An oil tank's flat cover is bolted down on an 8 mm nitrile gasket. I want one part, welded to the tank's rim round the opening, that keeps the gasket from creeping inward and also stops the cover when the gasket is squeezed by a quarter.

The opening is 720 × 1,244 mm with square corners. Bolt holes of 14 mm lie on a line 30 mm outside its edge, and the gasket needs at least 15 mm of unbroken width inside them. The load from the cover is about 65 N per mm of length.

The core is lowered through the opening but keeps 20 mm clear of the edges, so a slight overhang at the corners does no harm. Hot oil on one side, rubber on the other. One per tank, 300 tanks a year.

The part's height sets the squeeze: 8 mm less a quarter is 6 mm. Round S235 bar of 6 mm is stock, welds to the rim, and has no sharp edge against the rubber.

Its inner side follows the opening's edge, so the centreline is 726 × 1,250 mm. That leaves 17 mm of gasket between the bar and the bolt holes.

One length of bar is bent into the loop, so there is a single joint instead of four mitred corners. All four bends have a 15 mm centreline radius, 2.5 times the bar's diameter, and need one tool. Each bend cuts across the opening's square corner by about 5 mm, which the core's clearance allows.

The ends meet in the middle of a long side with a 1 mm gap for a butt weld. On a straight, the weld can be dressed flush, so that neither cover nor gasket meets a lump.

CAD program (build123d, mm):

```python
"""Gasket retainer."""

from build123d import *

TANK_W, TANK_L = 740, 1260
PLATE = 8  # for 0.3 bar above the oil's head
RIM_SEAT = 10
HALF_W, HALF_L = TANK_W / 2, TANK_L / 2
OPEN_X, OPEN_Y = HALF_W - RIM_SEAT, HALF_L - PLATE
STOP_D = 6
RETAINER_R, RETAINER_GAP = 15, 1
RETAINER_X, RETAINER_Y = OPEN_X + STOP_D / 2, OPEN_Y + STOP_D / 2

with BuildPart() as retainer:
    with BuildLine():
        FilletPolyline((RETAINER_X, RETAINER_GAP), (RETAINER_X, RETAINER_Y), (-RETAINER_X, RETAINER_Y),
                       (-RETAINER_X, -RETAINER_Y), (RETAINER_X, -RETAINER_Y), (RETAINER_X, 0), radius=RETAINER_R)
    with BuildSketch(Plane((RETAINER_X, RETAINER_GAP, 0), z_dir=(0, 1, 0))):
        Circle(STOP_D / 2)
    sweep()

result = retainer.part
```
